At the top of a robot's eight-sided tower, this bracket joins a narrow and a wide wall at an inside angle of 135°. Measured from the top of the seam on the inner faces, an M3 screw crosses the narrow wall 4.55 mm along and the wide wall 6.75 mm along, both 6.5 mm down. The inside can't be reached once the tower is closed, so all tightening is done from outside, by nuts on the walls; at one corner the narrow wall's screw comes from outside instead. The lid lies flush on top and may be located by upright M3 studs, 5 mm in from each wall at those same distances along. Beyond 9.25 mm along, the narrow wall is kept for a matching bracket. A knock can put 45 N across the narrow wall's screw. Forty are needed a year, for indoor use.

Nuts tightened from outside need screws that can't turn or fall inward. Each wing therefore has a 2 mm leg against the wall and a hexagon pocket behind it, 5.7 mm across flats and 2 mm deep. A screw head is glued in there and the screw stands as a stud; the same pocket holds a nut at the corner where the screw comes from outside.

The wings are 11 mm high. The one on the narrow wall is 8.4 mm long, which stays clear of the next bracket. A 3 mm flange on top stiffens the angle and carries two 3.1 mm upright holes for lid studs.

At 40 a year I print it solid in PLA, standing on its flange, so no support is needed under that face. The 45 N knock bears on 3 x 2 mm of leg, which is 7.5 MPa and well within PLA.

The model, in build123d:

```python
"""Left bracket."""

from math import sqrt
from build123d import *

ROOT2 = sqrt(2)
M3_CLEAR = 3.4
NUT_AF = 5.5
HEX_HEAD_H = 2
NARROW_SIDE, WIDE_SIDE = 18.5, 48.5  # sides of the inner octagon
NARROW_IN = NARROW_SIDE / 2 + WIDE_SIDE / ROOT2
WIDE_IN = WIDE_SIDE / 2 + NARROW_SIDE / ROOT2
NARROW_BOLT, WIDE_BOLT = 4.7, 17.5  # bolts, from the middle of their wall
TOP_BOLT_DOWN = 6.5
LEG, FLANGE = 2, 3
WING_T, POCKET_AF = LEG + HEX_HEAD_H, NUT_AF + 0.2  # hexagon pockets hold the wall screws' heads, so that the screws stand as studs
BRACKET_NARROW, BRACKET_WIDE, BRACKET_DEEP, BRACKET_H, BRACKET_R = 8.4, 10.6, 8, 11, 2.5
LID_BOLT_IN, STUD_HOLE = 5, 3.1  # upright holes, from the wall


def side(way, out, along=0, z=0):
    """A frame on the side of the tower that looks toward way: its z points outward, its y up."""
    return Rot(0, 0, way) * Location(Plane((out, along, z), x_dir=(0, 1, 0), z_dir=(1, 0, 0)))


SEAM_AT = Vector(NARROW_IN, NARROW_SIDE / 2)
ALONG_WIDE, INTO_WIDE = Vector(-1, 1) / ROOT2, Vector(-1, -1) / ROOT2
LID_HOLES = [Vector(-LID_BOLT_IN, NARROW_BOLT - NARROW_SIDE / 2), ALONG_WIDE * (WIDE_SIDE / 2 - WIDE_BOLT) + INTO_WIDE * LID_BOLT_IN]
hand = 1

narrow_end, wide_end = Vector(0, -BRACKET_NARROW), ALONG_WIDE * BRACKET_WIDE
inside = Vector(-WING_T, WING_T * (1 - ROOT2))
bolts = [Pos(-SEAM_AT) * side(0, NARROW_IN, NARROW_BOLT, -TOP_BOLT_DOWN), Pos(-SEAM_AT) * side(45, WIDE_IN, -WIDE_BOLT, -TOP_BOLT_DOWN)]
with BuildPart() as part:
    with BuildSketch() as flange:
        Polygon(narrow_end, (0, 0), wide_end, wide_end + INTO_WIDE * BRACKET_DEEP, narrow_end - Vector(BRACKET_DEEP, 0), align=None)
        fillet(flange.vertices().sort_by(Axis.X)[:2], BRACKET_R)
    extrude(amount=-FLANGE)
    with BuildSketch():
        Polygon(narrow_end, (0, 0), wide_end, wide_end + INTO_WIDE * WING_T, inside, narrow_end - Vector(WING_T, 0), align=None)
    extrude(amount=-BRACKET_H)
    fillet(part.edges().filter_by(Axis.Z).sort_by(Axis.Y)[-1], 0.6)
    with Locations(LID_HOLES):
        Hole(STUD_HOLE / 2, TOP_BOLT_DOWN)
    with Locations(bolts):
        Hole(M3_CLEAR / 2, LEG)
    with BuildSketch(*[Plane(bolt).offset(-LEG) for bolt in bolts]):
        RegularPolygon(POCKET_AF / 2, 6, major_radius=False, rotation=30)
    extrude(amount=-HEX_HEAD_H, mode=Mode.SUBTRACT)
    if hand < 0:
        mirror(about=Plane.XZ, mode=Mode.REPLACE)

result = part.part
```
